Rear wall of the tall cabinet on a driverless stacker.

- It closes the opening between two side plates, 784 mm apart, from the deck at z = 391 to the underside of a beam at z = 2,031 (z from the floor, x from the middle).
- It stiffens the cabinet, and carries about 24 kg of control gear on two battens at z = 1,400 and 2,005.
- A 6 mm tray at z = 1,110 bears a 43 kg pump unit, and is welded to the side plates and to the wall's inner side. Air rises through holes in the tray.
- A 120 mm fan stands at x = -200, z = 1,290 on a 6 mm tapped frame, welded to the wall's inner side, and blows out through the wall. Fresh air has to come in low, under the batteries, whose cases begin at z = 575.
- Behind it a mast moves; nothing there comes closer than 30 mm.
- A fingertip of 12 mm must not get through to the fan.
- 40 a year, indoors.

A single flat sheet does three jobs here: wall, bracing and air grille. It is 3 mm S355, 784 x 1,640 mm, laser-cut and welded to side plates, deck, beam and pump tray. Welded along its edges, it keeps the tall frame from racking, which a screwed-on cover would do less well. The control gear's 235 N goes into it through the welded battens, and a share of the pump unit's 420 N through the tray's rear edge; the side plates take the rest.

The grilles are cut in the same pass, so no separate guard is needed. Each has eight slots, 86 x 7 mm, at 12 mm pitch. At 7 mm wide they stop a 12 mm fingertip. One group is centred on the fan. The other is centred at x = 0, z = 520, and ends at z = 566, just under the battery cases, so the air rises past the batteries before it leaves.

The wall is powder-coated with the chassis.

The part in build123d (millimetres):

```python
"""Back wall."""

from build123d import *

TIE_H = 100
DECK_Z = 376
DECK_T = 15
ROOF_Z = 2131
DECK_TOP = DECK_Z + DECK_T
HALF_W = 400
SIDE_T = 8
INSIDE = HALF_W - SIDE_T
WALL_T = 3
FAN = (-200, 1290)
CUT = Mode.SUBTRACT


def outline(*corners, mode=Mode.ADD):
    """A polygon in the current sketch; a third number rounds that corner."""
    face = Face(Wire.make_polygon([c[:2] for c in corners]))
    for u, v, radius in (c for c in corners if len(c) == 3):
        face = face.fillet_2d(radius, [face.vertices().sort_by_distance((u, v, 0))[0]])
    add(face, mode=mode)


def pad(u0, u1, v0, v1, radius=0, mode=Mode.ADD):
    """A rectangle between two pairs of edges in the current sketch."""
    outline(*((u, v, radius) if radius else (u, v) for u, v in ((u0, v0), (u1, v0), (u1, v1), (u0, v1))), mode=mode)


with BuildPart() as wall:
    with BuildSketch(Plane.XZ):
        pad(-INSIDE, INSIDE, DECK_TOP, ROOF_Z - TIE_H)
        with Locations(FAN, (0, 520)):  # the fan's outlet, and the inlet below the battery
            with GridLocations(0, 12, 1, 8):
                SlotOverall(86, 7, mode=CUT)
    extrude(amount=WALL_T / 2, both=True)

result = wall.part
```
